This frame guides and drives the spray wand of a shower toilet. Datum: wand axis at the parked tip's front; y runs up the wand, x to the right, z square to both. Installed, it slopes 20° down towards the tip.

- Wand: 12 mm tube, 90 mm stroke. Its carriage ends at y 192 when parked, which must be a firm stop.
- Guide rod: 4 mm, parallel to the wand at x −11, z 0.
- Rack on the carriage: centred on x −19, 7.2 mm wide, underside at z −2. Its front end is at y 93.5 when parked, and must meet a stop at full stroke.
- Motor: flange at x −30, shaft at y 98, z 11.5; two 2.9 mm screws at y 82.5 and 113.5, z 18.5. It pushes the rack with up to 4 N.
- Rinse elbow: 5 mm stem, entering from above at y 6, to wash the parked tip.
- Three level screw posts, tops at (−32,22,−7.2), (−32,56,−7.2) and (14,72,−7.2).
- Housing: a saddle carries the frame's flat underside at y 174, z −9.5. A rib of the cover stands 0.3 mm above the rear wall, and there is a stop within 1 mm of each end of the guide rod.
- Constantly wet; 30,000 a year.

Guides, stops and motor must keep their places relative to each other, so one moulding holds them all. The forces are only a few newtons, and ABS V0 is stiff enough and moulds accurately. The saddle carries the rear end, which reaches 123.5 mm past the last post.

The frame is an open tray 36 mm wide and 195.5 mm long, with end walls 3.5 mm thick. The rear wall stops the parked carriage, and the front wall stops its rack at full stroke. The rod is pushed in from the rear: the rear seat is 4.1 mm and lets it pass, while the front one is 3.9 mm and grips.

A nose 15 mm long guides the tube in a bore that tapers from 12.7 to 12.4 mm, and the rinse stem presses into its top. A 1.6 mm rail stands 0.2 mm under the rack and stops it from sagging away from the pinion. The motor's side wall rises to z 23.5 with two screw bosses.

The feet are cut at 20°, so their screws go in vertically. Two 3 mm holes at the low end drain the tray.

The part in CadQuery (millimetres):

```python
"""Wand frame."""

from math import copysign
import cadquery as cq

SIDES = (-1, 1)
DRAFT = 1
BOSS = 6.4
PILOT = 2.3
CLEAR = 3.5
WALL = 2.5
SLOPE = 20
TUBE_D = 12
TUBE_L = 160
TIP_L = 16
HUB_L = 16
FRAME_X, FRAME_Z, FRAME_END = (-27, 9), -9.5, 3.5
PARKED = TIP_L + TUBE_L + HUB_L
FRAME_L = PARKED + FRAME_END
FRAME_FEET = [(x, y, -7.2) for x, y in ((-32, 22), (-32, 56), (14, 72))]
ELBOW = (0, 6, 11)
ROD_X, ROD_D = -11, 4
MODULE = 1
TEETH = 17
RACK_X = -19
RACK_Z = 3
PINION_Y = 98
PINION_Z = RACK_Z + MODULE * TEETH / 2
MOTOR_X = -30
MOTOR_OFFSET = 7
MOTOR_EARS = 31
MOTOR_SCREWS = [(PINION_Y + s * MOTOR_EARS / 2, PINION_Z + MOTOR_OFFSET) for s in SIDES]
BARB_D = 5


def drafted(x0, x1, y0, y1, z0, z1, taper=DRAFT):
    """A rectangle drawn up from z0 to z1, narrowing by the draft on the way."""
    return (
        cq.Workplane("XY", origin=((x0 + x1) / 2, (y0 + y1) / 2, z0))
        .rect(abs(x1 - x0), abs(y1 - y0))
        .extrude(z1 - z0, taper=taper)
    )


def frame_foot(x, y, z):
    """A sloping plate, WALL thick, with a slot for its screw."""
    plate = (
        cq.Workplane("XY")
        .box(40, 40, WALL, centered=(True, True, False))
        .rotate((0, 0, 0), (1, 0, 0), -SLOPE)
        .translate((x, y, z))
    )
    slot = (
        cq.Workplane("XY", origin=(x, y + 0.4, FRAME_Z))
        .rect(CLEAR, CLEAR + 0.9)
        .extrude(-FRAME_Z)
        .edges("|Z")
        .fillet(1.6)
    )
    return (
        drafted(x + copysign(5, x), x - copysign(6.2, x), y - 5.5, y + 5, FRAME_Z, 0, 3)
        .intersect(plate)
        .cut(slot)
    )


left, right = FRAME_X
top = PINION_Z + MOTOR_OFFSET + 5

nose = (
    cq.Workplane("ZX")
    .circle(right)
    .extrude(TIP_L)
    .union(drafted(-right, right, 0, TIP_L, FRAME_Z, 0, 0))
    .intersect(drafted(-right, right, 0, TIP_L - 1, FRAME_Z, right))
)

# tray
tray = (
    cq.Workplane("YX", origin=((left + right) / 2, FRAME_L / 2, -3.8))
    .rect(FRAME_L - 2 * 2.1, right - left - 2 * 2.1)
    .extrude(-3.8 - (FRAME_Z + 2), taper=DRAFT)
)
frame = drafted(left, right, 0, FRAME_L, FRAME_Z, -3.8).cut(tray)
for x, y, z in FRAME_FEET:
    frame = frame.union(frame_foot(x, y, z))

# end walls
frame = frame.union(drafted(left, right, 0, FRAME_END + 0.1, FRAME_Z, 5))
frame = frame.union(drafted(left, right, PARKED - 0.05, FRAME_L, FRAME_Z, 5))

# rail under the rack
frame = frame.union(drafted(RACK_X - 0.8, RACK_X + 0.8, 1, FRAME_L - 1, FRAME_Z, -2.2, 0.5))

# drains
frame = frame.cut(
    cq.Workplane("XY", origin=(0, 0, FRAME_Z))
    .pushPoints([(RACK_X + x, FRAME_END + 3) for x in (-3.4, 5)])
    .circle(3 / 2)
    .extrude(2)
)

# nose and the elbow's seat
frame = frame.union(nose)
frame = frame.union(
    cq.Workplane("XY", origin=ELBOW).workplane(offset=-5).circle(9.4 / 2).extrude(5, taper=DRAFT)
)

# motor wall, its notch and its bosses
frame = frame.union(drafted(left, left + 3.4, PINION_Y - 21, PINION_Y + 21, FRAME_Z, top))
frame = frame.cut(
    cq.Workplane("YX", origin=(left + 2, PINION_Y, top + 1))
    .rect(13, 6)
    .extrude(top + 1 - (PINION_Z - 5.2), taper=3)
)
frame = frame.union(
    cq.Workplane("ZY", origin=(left + 1.5, 0, 0))
    .pushPoints([(z, y) for y, z in MOTOR_SCREWS])
    .circle(BOSS / 2)
    .extrude(left + 1.5 - MOTOR_X, taper=DRAFT)
)

# the nose's bore
frame = frame.cut(cq.Workplane("ZX").circle((TUBE_D + 0.7) / 2).extrude(TIP_L, taper=0.5))

# the guide rod's tight front seat and free rear seat
for y, play in ((-1, -0.1), (PARKED - 1, 0.1)):
    frame = frame.cut(
        cq.Workplane("ZX", origin=(ROD_X, y, 0)).circle((ROD_D + play) / 2).extrude(FRAME_END + 2)
    )

# the motor's screw holes
frame = frame.cut(
    cq.Workplane("YZ", origin=(MOTOR_X, 0, 0))
    .pushPoints(MOTOR_SCREWS)
    .circle(PILOT / 2)
    .extrude(left + 4 - MOTOR_X)
)

# the elbow's bore
frame = frame.cut(cq.Workplane("XY", origin=ELBOW).circle((BARB_D - 0.1) / 2).extrude(-6))

result = frame
```
